The bed frame of a 3D printer hangs between two lifting bars. At each side a bracket, fixed to the frame for good, has to bridge the gap to the bar.

Datum: the frame's edge and top face; distances outward and downward.

- Frame: 2 mm steel, with an edge lip 16.5 mm deep.
- Lifting bar: top face 19 mm down, from 52 mm outward. Two M5 threads lie 60 mm out and 140 mm apart; 10 mm spacers on them reach up to the level of the frame's top.
- Ball nut on the bar: begins 74 mm out and rises above the bar.
- Load: up to 100 N down at one side, from bed and print. Layers are as thin as 0.05 mm, so the bracket must sag by less than that.
- Above: the hot plate with its heater mat, 28 mm over the frame, at up to 140 °C.

800 a year.

Sag decides the shape here, not strength. A flat 3 mm plate, 182 mm wide, would bend by 100 × 60³ / (3 × 210,000 × 410) = 0.08 mm, more than a layer. Lips folded down along both sides raise its second moment from 410 to about 10,600 mm⁴, and from the frame's edge outward the sag falls below 0.01 mm. The lap adds its own share, given below.

- **Lips:** these and a third at the outer end stop 16.5 mm below the frame's top, level with the frame's own lip and 2.5 mm clear of the lifting bar.
- **Reach:** 72 mm, which takes in the screws and stops 2 mm short of the ball nut.
- **Lap:** the plate runs 20 mm in over the frame's top, which gives the weld a flat overlap. Its underside is then level with the spacers. The lips end at the frame's edge, so in the lap the bare plate, 170 mm wide and 380 mm⁴, takes the bending. Welded only halfway in, it would add 100 × (70³ − 60³) / (3 × 210,000 × 380) = 0.05 mm, a whole layer. It must therefore be welded along the frame's edge, from below, as well as along its inner end; it then adds 100 × 60² × 20 / (3 × 210,000 × 380) = 0.03 mm, and the bracket stays within a layer. The frame's own give is not in these sums.
- **Holes:** two of 5.5 mm for the M5 screws, drilled after folding.

It is laser-cut and folded from steel, which welds to the steel frame. Both are then powder-coated together.

The part in build123d (millimetres):

```python
"""Bed hanger. It laps over the frame's edge, which lies at y = 0, and reaches out toward -y."""

from build123d import *

PLATE = 3
CLEAR = {2: 2.4, 3: 3.4, 4: 4.5, 5: 5.5}
SIDES = (-1, 1)  # right, left
FRAME = (338, 380, 16.5)
HANGER_W, HANGER_Y, HANGER_LAP, HANGER_SCREW_Y, HANGER_SCREWS = 182, 262, 20, 250, 140
LOW = (Align.CENTER, Align.CENTER, Align.MIN)
CUT = Mode.SUBTRACT
UP = (0, 0, 1)
DOWN = (0, 0, -1)
REAR = (1, 0, 0)
LEFT = (0, 1, 0)
RIGHT = (0, -1, 0)


def at(x, y, z, way=UP, x_way=None):
    """A place whose z axis points along way."""
    return Location(Plane((x, y, z), x_dir=x_way or (LEFT if way[0] else REAR), z_dir=way))


def grid(a, b, middle=(0, 0)):
    """The corners of an a x b hole pattern; two holes if a or b is 0."""
    return sorted({(middle[0] + i * a / 2, middle[1] + j * b / 2) for i in SIDES for j in SIDES})


def boss(points, d, length, way=UP, mode=Mode.ADD):
    with Locations(*[at(*point, way) for point in points]):
        Cylinder(d / 2, length, align=LOW, mode=mode)


def drill(points, d, depth, way=DOWN):
    boss(points, d, depth, way, CUT)


def outline(points, mode=Mode.ADD):
    """A polygon in a sketch, whichever way round its points run."""
    points = [tuple(point)[:2] for point in points]
    area = sum(a[0] * b[1] - b[0] * a[1] for a, b in zip(points, points[1:] + points[:1]))
    return Polygon(*(points if area > 0 else points[::-1]), align=None, mode=mode)


def folded(points, t):
    """The section of a bent sheet: one face runs along the points, the metal lies to its left, the inside radius is t."""
    face = [Vector(point) for point in points]
    ways = [(b - a).normalized() for a, b in zip(face, face[1:])]
    lefts = [Vector(-way.Y, way.X) for way in ways]
    back = [p + (a + b) * (t / (1 + a.dot(b))) for p, a, b in zip(face, [lefts[0], *lefts], [*lefts, lefts[-1]])]
    with BuildSketch() as section:
        outline(face + back[::-1])
        for k in range(1, len(face) - 1):
            outer, inner = (face, back) if ways[k - 1].cross(ways[k]).Z > 0 else (back, face)
            fillet(section.vertices().sort_by_distance(inner[k])[0], t)
            fillet(section.vertices().sort_by_distance(outer[k])[0], 2 * t)
    return section.sketch


x, reach, deep, bend = HANGER_W / 2, HANGER_Y - FRAME[1] / 2, FRAME[2], 2 * PLATE
with BuildPart() as hanger:
    extrude(Plane.YZ * folded([(HANGER_LAP, PLATE), (-reach, PLATE), (-reach, -deep)], PLATE), x - bend, both=True)
    extrude(Plane.XZ * folded([(x, -deep), (x, PLATE), (-x, PLATE), (-x, -deep)], PLATE), reach - bend, dir=RIGHT)
    drill([(*point, PLATE) for point in grid(HANGER_SCREWS, 0, (0, FRAME[1] / 2 - HANGER_SCREW_Y))], CLEAR[5], PLATE)

result = hanger.part
```
